We need a toothed wheel to drive one row of windows in a rubber track belt. The datum is the flat drive plate that it seats against.

The belt is 8 mm thick, with a window every 72.3 mm. Windows are 26 mm wide, centred 10 mm out from the datum, and the bars between them, 24 mm long round the belt, carry steel clips 1.2 mm thick. The belt's inner face must wrap at 134 mm radius.

A 45.9 mm boss centres the wheel. Behind the drive plate lie six M6 threads on a 64 mm circle. Three 8 mm dowels, midway between threads on the same circle, stand 13 mm out from the datum.

The wheel carries 113 N·m at 32 rpm, in sea water full of sand, and must not damage the belt. Annual need: 24.

At the middle of the belt the radius is 138 mm, and 2π × 138 / 72.3 gives twelve teeth. HDPE takes up almost no water, slides on the steel clips and spares the rubber. Sheet 20 mm thick leaves 3 mm of play each side in the windows.

The rim is at 132.8 mm radius, so the clips bring the belt to its 134 mm. The teeth rise to 141 mm, 7 mm into the 8 mm belt, and do not come through it. If one tooth took all of the 820 N, its 39 × 20 mm root would see about 1 MPa in shear.

HDPE creeps under a tight screw, so the six holes are 10.2 mm wide, for steel sleeves that take the preload. The dowel holes are blind, 14 mm deep from the back. At full torque the dowels press on the plastic with about 11 MPa. Bore and teeth are routed in one set-up, which keeps them concentric.

The part in build123d (millimetres):

```python
"""Outer sprocket."""

import math
from build123d import *

SLEEVE_HOLE = 10.2
WINDOW_V = 88
SLIDER_T = 1.2
TEETH, TOOTH_START, SPROCKET_R, TOOTH_H, SPROCKET_T = 12, 15, 134, 7, 20
HUB_V = 63
HUB_D = 46
HUB_CIRCLE = 64
HUB_START = 45
SPROCKET_V = WINDOW_V - SPROCKET_T / 2
TIE_SPOT = 16
HUB_DOWEL_D, HUB_DOWEL_L = 8, 28  # each dowel's diameter and whole length, of which 13 stands out from the drive plate
DOWN = (Align.CENTER, Align.CENTER, Align.MAX)
X = Vector(1, 0, 0)
Z = Vector(0, 0, 1)


def facing(at, way, x=None):
    return Location(Plane(at, x_dir=x, z_dir=way))


def level(points, z, way=Z):
    return [facing((x, y, z), way, X) for x, y in points]


def circle_of(d, count, start=0):
    turns = [math.radians(start + 360 * k / count) for k in range(count)]
    return [(d / 2 * math.cos(t), d / 2 * math.sin(t)) for t in turns]


def drill(places, d, depth):
    with Locations(*places):
        Cylinder(d / 2, depth, align=DOWN, mode=Mode.SUBTRACT)


def rims(part, d):
    return [e for e in part.edges().filter_by(GeomType.CIRCLE) if abs(e.radius - d / 2) < 1e-6]


HUB_HOLES = circle_of(HUB_CIRCLE, 6, HUB_START)
HUB_DOWELS = circle_of(HUB_CIRCLE, 3, HUB_START + 30)


def sprocket(bore, holes, sink=0):
    with BuildPart() as wheel:
        with BuildSketch() as outline:
            Circle(SPROCKET_R - SLIDER_T)
            with PolarLocations(SPROCKET_R + 2, TEETH, TOOTH_START):
                Trapezoid(46, 16, 55, rotation=-90)
            Circle(SPROCKET_R + TOOTH_H, mode=Mode.INTERSECT)
            fillet([p for p in outline.vertices() if abs(p.Y) > 1], 5)
            Circle(bore / 2, mode=Mode.SUBTRACT)
        extrude(amount=SPROCKET_T)
        chamfer(ShapeList(rims(wheel, bore)).sort_by(Axis.Z)[-1], 1)
        drill(level(holes, SPROCKET_T), SLEEVE_HOLE, SPROCKET_T)
        if sink:
            drill(level(holes, SPROCKET_T), TIE_SPOT, sink)
    return wheel.part


blank = sprocket(HUB_D, HUB_HOLES)
with BuildPart() as wheel:
    add(blank)
    drill(level(HUB_DOWELS, 0, -Z), HUB_DOWEL_D + 0.1, HUB_V + HUB_DOWEL_L + 1 - SPROCKET_V)

result = wheel.part
```
